Along the centre of a lifting cart's base, one member ties the mast to the front axle's cross plate. At mid-height its rear meets a plate that leans back 11°; from there the upright cross plate is 577 mm ahead, and the middle of a seat for two lift actuators is 102 mm ahead, on top. The actuators push down with up to 16 kN each and bend the member with about 6 kN m. It has 76.2 mm of height under the deck and 308 mm between side rails. Extra weight is welcome as ballast. Yearly need: 150.

Bending and the wish for weight both point to solid bar. I choose S355, 127 mm wide and the full 76.2 mm high, so that deck and actuator seat lie directly on it.

Its section modulus is 127 x 76.2² / 6 = 122,900 mm³, and 6 kN m make 49 MPa. A box tube could carry that too, but would give away the weight: the bar brings about 44 kg low in the cart, behind the front axle, with no extra bracket or screw.

The rear end is sawn at 11° to lie flat on the leaning plate, and the front end is square. No other machining is needed, since everything that meets the bar is welded to its faces.

The model, in FreeCAD:

```python
"""Backbone.

y runs forward and z up. The origin is at the bar's mid-height, 368.5 mm behind the middle of its sawn rear end; only mast_y counts height from the floor."""

import math
import FreeCAD as App
import Part
from FreeCAD import Vector

T16 = 15.88
T25 = 25.4
BAR_CORNER = 5
BASE_Z, BASE_H = 64, 76.2
BACKBONE_W = 127
DECK_FRONT = 961
RAIL_FRONT = DECK_FRONT - T16
LEAN, MAST_FOOT = 11, 350  # the mast leans back; its front face at the base


def cos(a):
    return math.cos(math.radians(a))


def tan(a):
    return math.tan(math.radians(a))


def mast_y(z, behind=0):
    """Where a face that lies so far behind the mast's front face is at height z."""
    return MAST_FOOT - behind / cos(LEAN) - (z - BASE_Z) * tan(LEAN)


x, z = -BACKBONE_W / 2, BASE_H / 2
side = Part.makePolygon([
    Vector(x, mast_y(BASE_Z, -T25), -z),
    Vector(x, RAIL_FRONT, -z),
    Vector(x, RAIL_FRONT, z),
    Vector(x, mast_y(BASE_Z + BASE_H, -T25), z),
    Vector(x, mast_y(BASE_Z, -T25), -z),
])
backbone = Part.Face(side).extrude(Vector(BACKBONE_W, 0, 0))
long_edges = [e for e in backbone.Edges if e.BoundBox.YLength > BASE_H]
backbone = backbone.makeFillet(BAR_CORNER, long_edges)

result = backbone
Part.show(result)
```
